In an oil-filled transformer the high-voltage (HV) coils surround the low-voltage (LV) coil. A solid barrier must stand in the oil between them, and the HV coils are wound directly on it.

Sizes are from the limb's axis and the coil's mid height.

- Inside: upright spacers on the LV coil, 12 mm wide. Their outer edges lie on a radius of 149.1 mm over 270°, where ten stand 30° apart. From there, straight flanks at 45°, without spacers, lead to a flat nose 168.2 mm from the axis, where two stand 48 mm apart, centre to centre.
- Copper to copper, LV to HV: 12 mm all round, of which at least 8 mm is open to oil.
- HV coils: two, one above the other, ending 260 mm above and below mid height.
- End rings: 280 mm above and below mid height.
- Tests between the windings: 35 kV for one minute and 75 kV impulse.
- Oil at about 80 °C. 900 a year.

Oil alone across the 12 mm would leave a straight path for a discharge. A closed paper wall interrupts it, and the 8 mm duct inside still lets oil rise and cool the LV coil.

The wall is 3.9 mm thick, which is what the 12 mm leaves beyond the spacers' edges. It is equally thick on the round part, the flanks and the nose, so the HV copper keeps its distance everywhere.

Insulating paper is wound over the spacers on the finished LV coil. It can follow their egg-shaped outline, which a ready-made round tube could not. But taut paper runs straight from spacer to spacer: across the 66 mm between them it would sink 3.6 mm into the duct, leaving only 4.5 mm for oil, and it would cut about 7 mm off the nose's corners. So the gaps must first be filled out to the outline with loose packing, in tapered pairs wrapped in PTFE film, to which the paper's resin doesn't stick. It is drawn out endwise once the HV coils are wound and the paper's resin has cured, before the end rings go on. Paper also soaks up oil, so it holds no air.

It is one piece, 560 mm long, from end ring to end ring. There is no joint level with the gap between the two HV coils, and the wall runs 20 mm past their outer ends, so a discharge has no short way round.

The part in OpenSCAD (millimetres):

```openscad
// Barrier tube. z = 0 is its lower end, 280 below the coil's mid height.

$fn = 360;

LV_OUT = 141;
LV_H = 560;
// toward +x the layers leave the circle and run straight to a flat nose over the LV bars
FLANK_TURN = 45;
NOSE_R = 12;
STRIP_W = 12;
STRIP_T = 8;
BARRIER_R = norm([LV_OUT + STRIP_T, STRIP_W / 2]);
HV_R = 153;
BAR_T = 9.53;

// The outline of a layer that is wound over two LV bars.
module layer(radius) {
    x = radius * cos(FLANK_TURN);
    y = radius * sin(FLANK_TURN);
    nose = radius + 2 * BAR_T;
    half = y - (nose - x) / tan(FLANK_TURN);
    nose_r = NOSE_R + radius - LV_OUT;

    hull() {
        circle(radius);
        for (side = [-1, 1])
            translate([nose - nose_r, side * (half - nose_r * tan(FLANK_TURN / 2))])
                circle(nose_r);
    }
}

module layers(inner, outer) {
    difference() {
        layer(outer);
        layer(inner);
    }
}

linear_extrude(LV_H)
    layers(BARRIER_R, HV_R);
```
